The pinion on the motor of a small servo drives the first reduction, 5:1. Take the motor's front face as zero, with heights along the shaft.

The shaft is 1.5 mm, plain, and ends at 3.9. The motor's boss reaches 1.1. The driven wheel is nylon: 50 teeth, module 0.3, 20°, profile shift -0.4, at 9.0 mm centres, lying from 2.15 to 3.55 and free to float 0.05 down and 0.15 up. Motor and pinion go in together through a bore that narrows to 4.95 mm and has a roof at 4.2.

Stall torque is 4.5 mN m and top speed 19,000 rpm, with frequent reversals. The teeth are greased. 50,000 a year.

Centres of 9.0 mm and a 50-tooth wheel leave 10 teeth for the pinion. So few would be undercut at standard proportions. A profile shift of +0.4 all but avoids that and matches the wheel's -0.4. The tips come to 3.84 mm, which passes the 4.95 mm bore.

I make it in C360 brass, turned and hobbed from stress-relieved bar. The root circle is 2.49 mm, so only 0.5 mm of metal is left round the shaft, with no room for a set screw or a key. The bore is therefore reamed to 1.48 mm for a press fit of 0.02 mm.

It is 2.4 mm long and ends flush with the shaft at 3.9. Its full teeth reach from 1.8 to 3.6 and cover the wheel's 1.4 mm; only at the top of the float does 0.1 mm of the wheel run on the bevel. Both ends are bevelled over 0.3 mm, and the bore has a small lead-in at each end for pressing.

CAD program (build123d, mm):

```python
"""Motor pinion. Its lower end is at z = 0, which is 1.5 above the motor's front face; +z points along the shaft, away from the motor."""

import math
from collections import namedtuple
from build123d import *

Gear = namedtuple("Gear", "module teeth shift tip_d thin")
MOTOR_PINION = Gear(0.3, 10, 0.4, 3.84, 0.02)
PRESSURE_ANGLE = 20
MOTOR_PINION_L = 2.4
MOTOR_PINION_PRESS = 0.02
KEY_LEAD, TOOTH_LEAD, BORE_LEAD = 0.3, 0.3, 0.1  # lead-ins on keys, tooth ends and bores
MOTOR_SHAFT_D = 1.5


def half_section(*points):
    """The half section of a round piece from (diameter, z) points."""
    with BuildSketch(Plane.XZ) as sketch:
        with BuildLine():
            Polyline([(d / 2, z) for d, z in points], close=True)
        make_face()
    return sketch.sketch


def polar(radius, angle):
    return Vector(radius * math.cos(angle), radius * math.sin(angle))


def root_d(gear):
    return gear.module * (gear.teeth - 2.5 + 2 * gear.shift)


def toothed(gear, z=0.0, tip_d=None, root_play=0.0):
    """The outline of an involute gear, with a tooth on +x."""
    angle, pitch_r = math.radians(PRESSURE_ANGLE), gear.module * gear.teeth / 2
    base_r, tip_r = pitch_r * math.cos(angle), (tip_d or gear.tip_d) / 2
    root_r = root_d(gear) / 2 + root_play
    foot_r = max(base_r, root_r + 0.25 * gear.module)
    thickness = gear.module * (math.pi / 2 + 2 * gear.shift * math.tan(angle)) - gear.thin

    def half(radius):
        roll = math.acos(min(1, base_r / radius))
        return thickness / (2 * pitch_r) + math.tan(angle) - angle - math.tan(roll) + roll

    edges, step = [], 2 * math.pi / gear.teeth
    for middle in (k * step for k in range(gear.teeth)):
        for side in (-1, 1):
            edges.append(Edge.make_three_point_arc(*(polar(r, middle + side * half(r)) for r in (foot_r, (foot_r + tip_r) / 2, tip_r))))
        edges.append(Edge.make_three_point_arc(*(polar(tip_r, middle + side * half(tip_r)) for side in (-1, 0, 1))))
        edges.append(Edge.make_three_point_arc(polar(foot_r, middle + half(foot_r)), polar(root_r, middle + step / 2), polar(foot_r, middle + step - half(foot_r))))
    return Pos(0, 0, z) * Face(Wire(edges))


def pinion_blank(gear, length, key_d=None, key_l=0.0, key_lead=KEY_LEAD):
    """The turned outside of a pinion as (diameter, distance) points, from end to end. Without key_d, as here, the teeth are bevelled down to a plain face at both ends; key_d is for a pinion whose first end is turned down to fit into a wheel."""
    face_d = round(root_d(gear) + 0.05, 2)
    if not key_d:
        start = [(face_d, 0), (gear.tip_d, TOOTH_LEAD)]
    else:
        start = [*([(face_d, 0)] if key_lead else []), (key_d, key_lead), (key_d, key_l), (gear.tip_d, key_l)]
    return [*start, (gear.tip_d, length - TOOTH_LEAD), (face_d, length)]


MOTOR_PINION_BLANK = pinion_blank(MOTOR_PINION, MOTOR_PINION_L)
gear = MOTOR_PINION
blank = MOTOR_PINION_BLANK
bore = MOTOR_SHAFT_D - MOTOR_PINION_PRESS
key_up = False

length = blank[-1][1]
outside = [(d, length - z if key_up else z) for d, z in blank]
with BuildPart() as pinion:
    extrude(toothed(gear), length, dir=(0, 0, 1))
    revolve(half_section((0, outside[0][1]), *outside, (0, outside[-1][1])), Axis.Z, mode=Mode.INTERSECT)
    mouth = bore + 2 * BORE_LEAD
    revolve(half_section((0, 0), (mouth, 0), (bore, BORE_LEAD), (bore, length - BORE_LEAD), (mouth, length), (0, length)), Axis.Z, mode=Mode.SUBTRACT)

result = pinion.part
```
